Round push key for the middle of a gamepad's direction pad. Zero is the top of the switch plunger under it, on the key's axis.

The plunger is 3.5 mm across, travels 0.25 mm and has its own return spring. The case guides the key in a round hole whose lower edge is at z 7.0, where it is 8.6 mm wide; it narrows upward by 0.5° a side. The case's face is at z 12.5. Four neighbouring keys surround it, with inner edges at radius 5.7 mm from z 5.7 upward.

The key goes in from inside the case, before the board with the switches is screwed on. It must not fall out, rattle loose or hold the switch down. Thumbs press with up to 30 N. Each transmitter has two, which makes 400,000 a year.

The switch already has a spring, so the key only has to slide and pass on the push. It is an injection-moulded ABS cap, 8.2 mm across, with 0.2 mm of play all round and the same 0.5° taper as its hole.

Its top stands 1.4 mm above the face, with a 1.2 mm rounded edge for the thumb. Inside it is hollow, with 1 mm sides and a 1.3 mm top, so it sinks far less than a solid key would.

A 2.8 mm stem reaches down to the plunger. It is twice as thick as the top, so a slight sink mark will show over it; a fine texture on the top, cut into the mould, hides that. At 30 N its rounded end carries about 8 MPa, and it would buckle only near 70 N even with a free tip.

A flange 9.9 mm across keeps the key in and clears its neighbours by 0.75 mm. It lies 0.3 mm below the guide when the key rests on the switch, so the case never presses the switch.

CAD program (CadQuery, mm):

```python
"""Centre key. The top of the switch plunger, the brief's zero, is at z = 2.5 here."""

import math
import cadquery as cq

DRAFT = 1
CENTRE_KEY_D = 8.2
KEY_TOP = 16.4
KEY_WALL = 1
KEY_FLANGE = 1
KEY_STEM = 2.8
GUIDE_Z = 9.5
KEY_FLOAT = 0.3  # over each flange, so that the shell never holds a switch down
TACT_H = 5
PAD_BOARD_TOP = -2.5


def drum(d, z0, z1, edge=0.0, lean=DRAFT):
    """A round boss, d across at z0, that narrows toward z1 and has its edge rounded there."""
    r1 = d / 2 - abs(z1 - z0) * math.tan(math.radians(lean))
    boss = (
        cq.Workplane("XZ")
        .polyline([(0, z0), (d / 2, z0), (r1, z1), (0, z1)])
        .close()
        .revolve(360, (0, 0, 0), (0, 1, 0))
    )
    if edge:
        boss = boss.faces(">Z" if z1 > z0 else "<Z").edges().fillet(edge)
    return boss


KEY_FOOT = GUIDE_Z - KEY_FLOAT - KEY_FLANGE
TACT_TOP = PAD_BOARD_TOP + TACT_H
d = CENTRE_KEY_D
edge = 1.2
top = KEY_TOP

key = (
    drum(d, KEY_FOOT, top, edge, DRAFT / 2)
    .union(drum(d + 1.7, KEY_FOOT, KEY_FOOT + KEY_FLANGE, lean=0))
    .cut(drum(d - 2 * KEY_WALL, KEY_FOOT, top - 1.3, max(edge - KEY_WALL, 0.2), DRAFT / 2))
    .union(drum(min(KEY_STEM, d - 4.5), top - 1, TACT_TOP, 0.2, DRAFT / 2))
)

result = key
```
